- Drives the output gear of a steering servo, the most heavily loaded mesh in the gearbox.
- Runs on a fixed, hardened 1.5 mm pin, in grease.
- Height 0 is the top of the gear below it on that pin; a fixed bush flange lies at 6.8 mm.
- Output gear: hardened steel, 34 teeth, module 0.5, 20°, profile shift −0.4, face from 0.05 to 3.65 mm, centres 11.25 mm.
- Carries a steel wheel, 2.5 mm thick, bore 5.8 mm, which must lie between 3.7 and 6.6 mm.
- A 9.6 mm hub turns 9 mm from the pin.
- 0.32 N·m at stall and a third of that for long, both ways; 193 rpm.
- Backlash share 0.02 mm. Quantity: 30,000 a year.

At stall the mesh carries 0.32 / 0.00275 = 116 N, before losses, on 3.6 mm of face. I estimate 660 MPa on the flanks at the lasting torque, so the pinion is 16MnCr5, hobbed and then case-hardened to 58 HRC. The case is only 0.08 mm deep, which leaves the small teeth a tough core.

Eleven teeth, shifted out by 0.4 module, are free of undercut and measure 6.8 mm over the tips. They clear the neighbouring hub by 0.8 mm. Full teeth run for 4 mm, a little past the output gear's face.

Above them a 2.55 mm stub is turned down to 5.88 mm. Its hardened teeth bite into the wheel's 5.8 mm bore and carry the torque.

The bore is reamed to 1.53 mm before hardening, since the shop has no stone small enough to hone it afterwards. The 0.03 mm of play allows for the wheel's grip, which narrows the bore slightly.

The model, in CadQuery:

```python
"""Third pinion."""

import math
import cadquery as cq

STAGE_4 = (0.5, 11, 34, 0.02)
PRESSURE_ANGLE, SHIFT, TIP_TRIM = 20, 0.4, 0.1  # in modules: pinions are shifted out, wheels in; pinions' tips are shortened for a sound land
GRIPPED_BORE = 1.53  # the running bore of a pinion under a steel wheel, whose grip narrows it
EDGE = 0.15  # lead-in chamfers
HARD_GRIP = 0.08
PINION_3 = (4, 2.55, 5.8, HARD_GRIP)


def polar(radius, degrees):
    return radius * math.cos(math.radians(degrees)), radius * math.sin(math.radians(degrees))


def half_section(points):
    """The section of a round piece, from (radius, z) corners."""
    return cq.Workplane("XZ").polyline(points).close()


def tip_diameter(stage, count):
    """Of the stage's pinion or wheel, by its count of teeth."""
    return stage[0] * (count + 2 + 2 * shift_of(stage, count) - 2 * TIP_TRIM * (count == stage[1]))


def shift_of(stage, count):
    return SHIFT if count == stage[1] else -SHIFT


def gear_outline(stage, count):
    """Involute teeth, the first on +x."""
    module, shift, alpha = stage[0], shift_of(stage, count), math.radians(PRESSURE_ANGLE)
    pitch = module * count / 2
    base, tip, root = pitch * math.cos(alpha), tip_diameter(stage, count) / 2, pitch - module * (1.25 - shift)
    thickness = module * (math.pi / 2 + 2 * shift * math.tan(alpha)) - stage[3]

    def half_tooth(radius):
        roll = math.acos(min(1, base / radius))
        return math.degrees(thickness / (2 * pitch) + math.tan(alpha) - alpha - math.tan(roll) + roll)

    foot, step = max(base, root), 360 / count
    flank_middle = foot + 0.4 * (tip - foot)
    outline = cq.Workplane("XY").moveTo(*polar(root, -half_tooth(foot)))
    for middle in (k * step for k in range(count)):
        if foot > root:
            outline = outline.lineTo(*polar(foot, middle - half_tooth(foot)))
        outline = (
            outline
            .threePointArc(polar(flank_middle, middle - half_tooth(flank_middle)), polar(tip, middle - half_tooth(tip)))
            .threePointArc(polar(tip, middle), polar(tip, middle + half_tooth(tip)))
            .threePointArc(polar(flank_middle, middle + half_tooth(flank_middle)), polar(foot, middle + half_tooth(foot)))
        )
        if foot > root:
            outline = outline.lineTo(*polar(root, middle + half_tooth(foot)))
        outline = outline.threePointArc(polar(root, middle + step / 2), polar(root, middle + step - half_tooth(foot)))
    return outline.close()


def pinion_contour(stage, sizes, stub_below):
    """The turned blank of a compound gear's pinion, as (radius, z) from its underside."""
    teeth_l, stub_l, bore, grip = sizes
    tip, stub = tip_diameter(stage, stage[1]) / 2, (bore + grip) / 2
    length = teeth_l + stub_l
    contour = [(stub - EDGE, 0), (stub, EDGE), (stub, stub_l), (tip, stub_l), (tip, length - EDGE), (tip - EDGE, length)]
    return contour if stub_below else [(r, length - z) for r, z in contour[::-1]]


stage = STAGE_4
contour = pinion_contour(STAGE_4, PINION_3, False)
bore = GRIPPED_BORE

length = contour[-1][1]
tip = max(r for r, z in contour)
blank = [(r + 0.01 * (r == tip), z) for r, z in contour]
turned = half_section([(bore / 2, 0), *blank, (bore / 2, length)]).revolve(360, (0, 0, 0), (0, 1, 0))
gear = gear_outline(stage, stage[1]).extrude(length).intersect(turned)

result = gear
```
